- Holds the end of a winch's wire rope against the outside of the drum's end flange. The rope comes through a hole, passes under the clamp, loops round and returns under it.
- Must grip 4 mm and 5 mm rope equally well, with no loose inserts.
- Flange: flat 2 mm sheet with one 5.5 mm hole for an M5 screw, 35 mm from the drum axis. The rope's hole is 28 mm from the screw.
- Room: 24 mm from the screw to the hub tube, and 12 mm from the flange to the frame wall, fastener included.
- Pull: 0.65 kN at proof load, after four turns on the drum have taken the rest.
- Fitted by the user with hand tools, in salt air. 6,000 a year.

Two strands and one screw suggest a saddle with the screw in the middle, so that both strands get the same squeeze.

It is 304 sheet, 2.5 mm thick, blanked, formed in a press and then pierced. The plate is about 37 x 19 mm, with two grooves 24 mm apart. Each has sides at 45° and a rounded top, which centre either rope.

Groove depth is the size that matters. At 3.6 mm it is less than both ropes, so the clamp stops 0.4 mm short of the flange on 4 mm rope and 1.4 mm short on 5 mm. The screw's force therefore always lands on the rope. A groove deeper than 4 mm would let the clamp bottom on the flange and leave the thin rope loose.

The saddle is 6.1 mm high, and its flat middle leaves the nut well inside the 12 mm of room.

CAD program (CadQuery, mm):

```python
"""Rope clamp. Its two grooves are 3.6 deep, so the screw squeezes both strands of a 4 or 5 mm rope."""

import math

import cadquery as cq

CLAMP_L, CLAMP_W, CLAMP_T, CLAMP_FLAT, CLAMP_RISE, CLAMP_R, M5_HOLE = 35, 19, 2.5, 13, 5.5, 4.5, 5.5


def clamp_line(d):
    """The sharp-cornered line of the sheet, at a distance d above its middle line."""
    flat, end, z = CLAMP_FLAT / 2, CLAMP_L / 2, CLAMP_T / 2
    half = [
        (flat - d * math.tan(math.radians(22.5)), z + d),
        ((flat + end) / 2, z + CLAMP_RISE + d * math.sqrt(2)),
        (end + d / math.sqrt(2), z + d / math.sqrt(2)),  # square end of a 45 degree slope
    ]
    return [(-x, y) for x, y in half[::-1]] + half


section = clamp_line(CLAMP_T / 2) + clamp_line(-CLAMP_T / 2)[::-1]

# inside of the bends, then outside
sheet = (
    cq.Workplane("XZ")
    .polyline(section)
    .close()
    .extrude(CLAMP_W / 2, both=True)
    .edges("|Y")
    .edges(">>Z[-2] or >>Z[-3]")
    .fillet(CLAMP_R - CLAMP_T / 2)
    .edges("|Y")
    .edges("<Z or >Z")
    .fillet(CLAMP_R + CLAMP_T / 2)
)

outline = (
    cq.Workplane("XY")
    .rect(CLAMP_L + CLAMP_T, CLAMP_W)
    .extrude(2 * CLAMP_RISE)
    .edges("|Z")
    .fillet(CLAMP_T)
    .faces(">Z")
    .workplane()
    .hole(M5_HOLE)
)

result = sheet.intersect(outline)
```
